- Job: the pivot end of a welded front wishbone on a small field robot. Each wishbone has two eyes on one axis.
- Bush: a flanged bronze bush, 20 mm outside and 20 mm long under its flange, is pressed in from the outer end. Its flange bears on the eye's outer face, 51.3 mm from the wishbone's centre line.
- Leg: a 20 mm square tube is welded to the side that faces the wheel. Its end stands 14 mm from the pivot axis, centred 39.3 mm from the centre line, and it arrives at 12.8° to square.
- Load: 2.8 kN across the axis when the front wheel brakes hard; the eye swings ±8.6°.
- Both eyes of a wishbone must line up after welding.
- Mud and spray.
- Quantity: 160 a year.

A round eye would need a coped tube end. A square block gives the leg a flat face, so the tube is simply sawn at its angle. I saw the eye from 28 mm square S235 bar, which puts that face 14 mm from the axis and leaves a 4 mm ledge above and below the leg for the weld.

It is 24 mm long. That holds the whole 20 mm bush, and the slanted tube end, 20.5 mm wide, also fits on it.

The 20 mm bore leaves 4 mm of wall at its thinnest. Two such walls carry 2,800 / (2 x 4 x 24) = 15 MPa.

Welding would pull a finished bore out of line. Both eyes are therefore faced, drilled and reamed together afterwards, right through.

The model, in CadQuery:

```python
"""Wishbone eye.

z runs outward along the pivot axis from the eye's inner face, 27.3 mm from the wishbone's centre line; the leg is welded to the +x side.
"""

import cadquery as cq

BUSH_WALL = 2
EYE_L = 24
WISHBONE_SHAFT_D = 16
WISHBONE_EYE = 28

size = WISHBONE_EYE
shaft_d = WISHBONE_SHAFT_D

result = (
    cq.Workplane("XY")
    .rect(size, size)
    .circle(shaft_d / 2 + BUSH_WALL)
    .extrude(EYE_L)
)
```
